- Body of a small three-wheeled gallery robot, lit from inside; 50 a year.
- Datum: ground under the middle, +y rear, z up.
- Motors: faces 45 mm out at 90, 210 and 330°, axes at z 17.5. Spigot 21 x 2 mm, flat 9.5 mm above axis; three M2 holes on a 12 mm circle, one on top. Plug 6 x 3.5 mm; leads leave 8.2 mm below axis.
- Lid: hexagonal board, 70 mm across flats, one flat rearward, 1.6 mm thick, top at z 36; M1.6 screws at x ±37.5. Radio under its rear edge.
- Battery: 30 x 56 x 17 mm, centred at y −5, on two 8 x 50 x 1 mm pads; 8 mm strap.
- Charging socket: 6.4 wide, 6.5 high, 11.5 long, opening forward at x 19.5, z 20, 3.6 above its underside; plug barrel 3.5 x 12 mm.
- Lead slack is stowed inside.
- Loads: 50 N upward on a wheel, 31 mm beyond the motor face; 100 N on lid or rim.

White PETG passes the lamps' light, and printing floor down makes the whole tub in one piece. Under the rim the walls lean in at 45° or steeper, so that overhang needs no support.

The load on a wheel decides the thickness: 6 mm motor walls, which keep 4 mm behind the 2 mm spigot seats, against 2.5 mm in the other walls. Each seat has 0.3 mm of play and a flat that clocks the motor. A 7.5 mm hole passes the plug, and a 1.6 mm slit below it takes the leads.

The board sits flush on a 1.5 mm ledge, notched for the radio. Sloped gussets hold the inserts for its screws. Ribs locate the battery with 0.5 mm of play on each side, and its two rails are tunnelled for the strap.

A large port opposite each motor lets a screwdriver reach its screws. Behind the front right port, a cradle holds the charging socket, and its stop takes the plug's push. Two 5 mm posts keep the leads' slack in place.

The model, in build123d:

```python
"""Shell."""

import math
from build123d import *

WHEEL_D = 35
AXLE_Z = WHEEL_D / 2
CORNERS = {"rear": 90, "left": 210, "right": 330}
LONG_AT, SHORT_AT = 38, 45  # middle to the outside of the long walls and of the motor walls
SHELL_Z, RIM_Z = 5, 36
CORNER_R, RIM_R, BED_CHAMFER = 1.6, 1.5, 0.6
PORT_Z, PORT_D, SIDE_PORT_D, SIDE_PORT_X, PORT_R = 20, 18.5, 7.5, 19.5, 1
LONG_WALL, MOTOR_WALL, FLOOR = 2.5, 6, 2.2  # motor walls and floor bear a knock of 50 N on a wheel
FLOOR_Z = SHELL_Z + FLOOR
SEAT_PLAY, LEDGE, LEDGE_T, LEAD_IN = 0.3, 1.5, 1.4, 0.3  # the board's seat
AERIAL_NOTCH = 20  # in the ledge, for the radio module
INSERT_D, INSERT_L, INSERT_HOLE, INSERT_WELL, GUSSET_X = 2.6, 3, 4.4, 2.2, 34.4
TAIL_HOLE, MOTOR_SCREW_HOLE, SPIGOT_PLAY = 7.5, 2.4, 0.3  # both holes are drilled after printing
LEAD_HOLE, LEAD_AT, LEAD_SLIT = 3.8, 8.2, 1.6  # a motor's plug goes through the hole behind its shaft, and its leads drop into a slit below it
REEL_X, REEL_D, REEL_TOP = 27.5, 5, 16  # the leads' slack lies round a post on each side, clear of the board's seat
JACK_WIDE = 6.4  # body width
JACK_HIGH = 6.5  # height of the front block
JACK_LEN = 11.5  # body length
JACK_AXIS = 3.6  # the plug's axis above the socket's underside
JACK_Y, JACK_Z = LONG_WALL - LONG_AT, PORT_Z - JACK_AXIS
CRADLE_WALL, CRADLE_SHELF, CRADLE_STOP, CRADLE_PLAY = 2.5, 4.2, (6.2, 2.2), 0.1
PACK_W = 30
PACK_L = 56
PACK_Y = -5
RAIL_X = 9
RAIL_W = 8
RAIL_L = 50
RAIL_H = 2.4
BAY_PLAY, RIB_T, RIB_TOP, FRONT_RIB_L, REAR_RIB_L = 0.5, 1.6, 15, 13, 6.5
TUNNEL_W = 9
TUNNEL_H = 1.4
SPIGOT_D, SPIGOT_L, SPIGOT_FLAT = 21, 2, 9.5  # the base stands in the wall, and a flat on top clocks it
MOTOR_PCD = 12
MOTOR_HOLES = 3
BOARD_AT = 35
BOARD_T = 1.6
BOARD_Z = RIM_Z - BOARD_T
BOARD_SCREW_X = 37.5
UP = (Align.CENTER, Align.CENTER, Align.MIN)
DOWN = (Align.CENTER, Align.CENTER, Align.MAX)
MOTOR_SCREWS = PolarLocations(MOTOR_PCD / 2, MOTOR_HOLES).locations


def six_sides(long_at, short_at):
    """Corners of a hexagon whose front side and its two fellows lie long_at from the middle, the others short_at."""
    half = (2 * short_at - long_at) / math.sqrt(3)
    return [Vector(side * half, -long_at).rotate(Axis.Z, turn) for turn in (0, 120, 240) for side in (-1, 1)]


def radial(angle, distance, height):
    """A plane that faces outward at that angle; its x points up."""
    way = Vector(1, 0, 0).rotate(Axis.Z, angle)
    return Plane(way * distance + Vector(0, 0, height), x_dir=(0, 0, 1), z_dir=way)


def d_shape(d, flat, corner=0):
    """A circle with one flat, toward +x."""
    with BuildSketch() as shape:
        Circle(d / 2)
        with Locations((flat, 0)):
            Rectangle(d, d, align=(Align.MIN, Align.CENTER), mode=Mode.SUBTRACT)
        if corner:
            fillet(shape.vertices().group_by(Axis.X)[-1], corner)
    return shape.sketch


mouth, ledge_z = BOARD_AT - LEDGE, BOARD_Z - LEDGE_T
room = six_sides(LONG_AT - LONG_WALL, SHORT_AT - MOTOR_WALL)
slope_z = ledge_z - (SHORT_AT - MOTOR_WALL - mouth)  # 45 degrees under the rim
with BuildPart() as hollow:
    with BuildSketch(Plane.XY.offset(FLOOR_Z)):
        Polygon(*room, align=None)
    extrude(amount=slope_z - FLOOR_Z)
    with BuildSketch(Plane.XY.offset(slope_z)):
        Polygon(*room, align=None)
    with BuildSketch(Plane.XY.offset(ledge_z)):
        Polygon(*six_sides(mouth, mouth), align=None)
    loft(ruled=True)
    extrude(hollow.faces().sort_by(Axis.Z)[-1], amount=LEDGE_T)
    with BuildSketch(Plane.XZ):  # gussets for the inserts
        foot = BOARD_Z - INSERT_HOLE
        Polygon((GUSSET_X, foot), (SHORT_AT, foot - SHORT_AT + GUSSET_X), (SHORT_AT, BOARD_Z), (GUSSET_X, BOARD_Z), align=None)
        mirror(about=Plane.YZ)
    extrude(amount=SHORT_AT, both=True, mode=Mode.SUBTRACT)
with BuildPart() as shell:
    with BuildSketch(Plane.XY.offset(SHELL_Z)) as outline:
        Polygon(*six_sides(LONG_AT, SHORT_AT), align=None)
        fillet(outline.vertices(), CORNER_R)
    extrude(amount=RIM_Z - SHELL_Z)
    fillet(shell.edges().group_by(Axis.Z)[-1], RIM_R)
    chamfer(shell.edges().group_by(Axis.Z)[0], BED_CHAMFER)
    # three ports in each long wall; with the battery out, a 3 mm driver goes straight through the large one to the opposite motor's screws
    for angle in CORNERS.values():
        wall = radial(angle + 180, LONG_AT, PORT_Z)
        with BuildSketch(wall):
            Circle(PORT_D / 2)
            with Locations((0, -SIDE_PORT_X), (0, SIDE_PORT_X)):
                Circle(SIDE_PORT_D / 2)
        extrude(amount=-3 * LONG_WALL, mode=Mode.SUBTRACT)
        face = shell.faces().filter_by(wall).sort_by(SortBy.AREA)[-1]
        fillet([edge for wire in face.inner_wires() for edge in wire.edges()], PORT_R)
    add(hollow.part, mode=Mode.SUBTRACT)
    # seat of the board
    with BuildSketch(Plane.XY.offset(BOARD_Z)):
        Polygon(*six_sides(BOARD_AT + SEAT_PLAY, BOARD_AT + SEAT_PLAY), align=None)
    extrude(amount=BOARD_T, mode=Mode.SUBTRACT)
    chamfer(shell.faces().sort_by(Axis.Z)[-1].inner_wires()[0].edges(), LEAD_IN)
    with Locations((0, 0, BOARD_Z)):
        Box(AERIAL_NOTCH, BOARD_AT + SEAT_PLAY, 3 * LEDGE_T, align=(Align.CENTER, Align.MIN, Align.MAX), mode=Mode.SUBTRACT)
    with Locations((-BOARD_SCREW_X, 0, BOARD_Z), (BOARD_SCREW_X, 0, BOARD_Z)):
        Cylinder(INSERT_D / 2, INSERT_L, align=DOWN, mode=Mode.SUBTRACT)
        Cylinder(INSERT_WELL / 2, INSERT_HOLE, align=DOWN, mode=Mode.SUBTRACT)
        Cone(INSERT_D / 2, INSERT_D / 2 + LEAD_IN, LEAD_IN, align=DOWN, mode=Mode.SUBTRACT)
    # motor seats
    for angle in CORNERS.values():
        wall = radial(angle, SHORT_AT, AXLE_Z)
        with BuildSketch(wall):
            add(d_shape(SPIGOT_D + SPIGOT_PLAY, SPIGOT_FLAT + SPIGOT_PLAY / 2))
        extrude(amount=-SPIGOT_L, mode=Mode.SUBTRACT)
        chamfer(shell.faces().filter_by(wall).sort_by(Axis(wall.origin, wall.z_dir))[-1].inner_wires()[0].edges(), LEAD_IN)
        with BuildSketch(wall):
            Circle(TAIL_HOLE / 2)
            with Locations(*MOTOR_SCREWS):
                Circle(MOTOR_SCREW_HOLE / 2)
            SlotCenterPoint((-LEAD_AT / 2, 0), (LEAD_SLIT / 2 - LEAD_AT - LEAD_HOLE / 2, 0), LEAD_SLIT)
        extrude(amount=-MOTOR_WALL, mode=Mode.SUBTRACT)
    # battery bay: two rails with a tunnel for the strap, and a rib at each corner
    with Locations((-RAIL_X, PACK_Y, FLOOR_Z), (RAIL_X, PACK_Y, FLOOR_Z)):
        Box(RAIL_W, RAIL_L, RAIL_H, align=UP)
        Box(RAIL_W, TUNNEL_W, TUNNEL_H, align=UP, mode=Mode.SUBTRACT)
    side, back = PACK_W / 2 + BAY_PLAY, PACK_Y + PACK_L / 2 + BAY_PLAY
    with BuildSketch(Plane.XY.offset(FLOOR_Z)):
        with Locations((side, LONG_WALL - LONG_AT)):
            Rectangle(RIB_T, FRONT_RIB_L, align=Align.MIN)
            Rectangle(2 * RIB_T, PACK_Y - PACK_L / 2 - BAY_PLAY + LONG_AT - LONG_WALL, align=(Align.MAX, Align.MIN))
        with Locations((side + RIB_T, back + RIB_T)):
            Rectangle(RIB_T, REAR_RIB_L, align=Align.MAX)
            Rectangle(REAR_RIB_L, RIB_T, align=Align.MAX)
        mirror(about=Plane.YZ)
    extrude(amount=RIB_TOP - FLOOR_Z)
    # cradle of the charging socket: a shelf, a rail, a cheek, and a stop that takes the plug's push; rail and stop keep the pack off the socket
    cheek, stop = SIDE_PORT_X + JACK_WIDE / 2 + CRADLE_PLAY, JACK_Y + JACK_LEN + CRADLE_PLAY
    with BuildSketch(Plane.XY.offset(FLOOR_Z)):
        with Locations((side, JACK_Y)):
            Rectangle(cheek - side, CRADLE_SHELF, align=Align.MIN)
            Rectangle(CRADLE_WALL, stop - JACK_Y, align=Align.MIN)
    extrude(amount=JACK_Z - FLOOR_Z)
    with BuildSketch(Plane.XY.offset(FLOOR_Z)):
        with Locations((cheek, JACK_Y)):
            Rectangle(CRADLE_WALL, CRADLE_SHELF, align=Align.MIN)
        with Locations((side, stop)):
            Rectangle(*CRADLE_STOP, align=Align.MIN)
    extrude(amount=JACK_Z + JACK_HIGH - FLOOR_Z)
    # posts for the leads' slack
    with Locations((-REEL_X, 0, FLOOR_Z), (REEL_X, 0, FLOOR_Z)):
        Cylinder(REEL_D / 2, REEL_TOP - FLOOR_Z, align=UP)
    chamfer(shell.edges().filter_by(GeomType.CIRCLE).filter_by_position(Axis.Z, REEL_TOP, REEL_TOP), BED_CHAMFER)

result = shell.part
```
